On each side of our quadcopter's camera ball an arm ends in a flat face, 30 mm from the ball's centre. Its motor driver or cable is bare there. Cover it so that ball, arms and covers read as one sphere of 45 mm radius. Two an aircraft, 40 a year, and the same piece for both sides.

Measured from the arm's face: a driver board 26 mm across with screw heads up to 4 mm high on one side; on the other a flange 29 mm across with screw heads up to 6 mm, and a cable that bends away up to about 11 mm. On both, two posts 2.5 mm high stand 20 mm either side of the centre, for 2.2 x 6.5 mm tapping screws. On the cable's side a third post, 6.8 mm across and just as high, stands 20 mm below the centre and holds the tilt stop. Leads arrive from above through an 8 mm wide duct at the rim. Rain, wind, and no load beyond a knock.

This is a thin dome with two deep screw pockets, wanted 40 times a year, so I print it in nylon powder, standing on its flat rim.

The outside is the 45 mm sphere cut off at the arm's face, which gives a dome 67 mm across and 15 mm high. The wall is 1.2 mm, enough for a cover, and leaves 13.8 mm inside at the middle, clear of the cable's bend.

Two columns 6.8 mm across come down onto the arm's posts, so the screws squeeze solid nylon and don't pull the dome flat. Each head sits 4 mm above the arm in a 4.8 mm pocket, below the sphere's surface. Below it remain 1.5 mm of cap, and 5 mm of the screw for the arm.

At the top of the rim an 8 mm wide, 4 mm high notch meets the duct. Both sides have the same screw posts and duct, and the tilt stop's post stays 3.75 mm clear of the dome at the closest, so one shape serves both.

The model, in CadQuery:

```python
"""Cheek cap. Completes the sphere outside an arm; z = 0 on the arm, and +x is up."""

import math
import cadquery as cq

SIDES = (-1, 1)
TAPPING_CLEAR = 2.7
TAPPING_HEAD = 4.8
BALL_R = 45
ARM_OUT = 30
ARM_BOSS = 2.5
CHEEK_SCREW_Y = 20
CHEEK_R = math.sqrt(BALL_R ** 2 - ARM_OUT ** 2)
CHEEK_SEAT = ARM_BOSS + 1.5

screws = [(0, side * CHEEK_SCREW_Y) for side in SIDES]
centre = cq.Workplane("XY", origin=(0, 0, -ARM_OUT))
ball = centre.sphere(BALL_R)

bosses = (
    cq.Workplane("XY", origin=(0, 0, ARM_BOSS))
    .pushPoints(screws)
    .circle(3.4)
    .extrude(BALL_R - ARM_OUT)
)
above_arm = cq.Workplane("XY").box(
    3 * BALL_R, 3 * BALL_R, BALL_R, centered=(True, True, False)
)
clearance = (
    cq.Workplane("XY")
    .pushPoints(screws)
    .circle(TAPPING_CLEAR / 2)
    .extrude(CHEEK_SEAT)
)
heads = (
    cq.Workplane("XY", origin=(0, 0, CHEEK_SEAT))
    .pushPoints(screws)
    .circle(TAPPING_HEAD / 2)
    .extrude(BALL_R)
)
# opens into the yoke's duct
duct = cq.Workplane("XY", origin=(CHEEK_R, 0, 0)).box(
    16, 8, 4, centered=(True, True, False)
)

result = (
    ball.cut(centre.sphere(BALL_R - 1.2))
    .union(bosses)
    .intersect(ball)
    .intersect(above_arm)
    .cut(clearance)
    .cut(heads)
    .cut(duct)
)
```
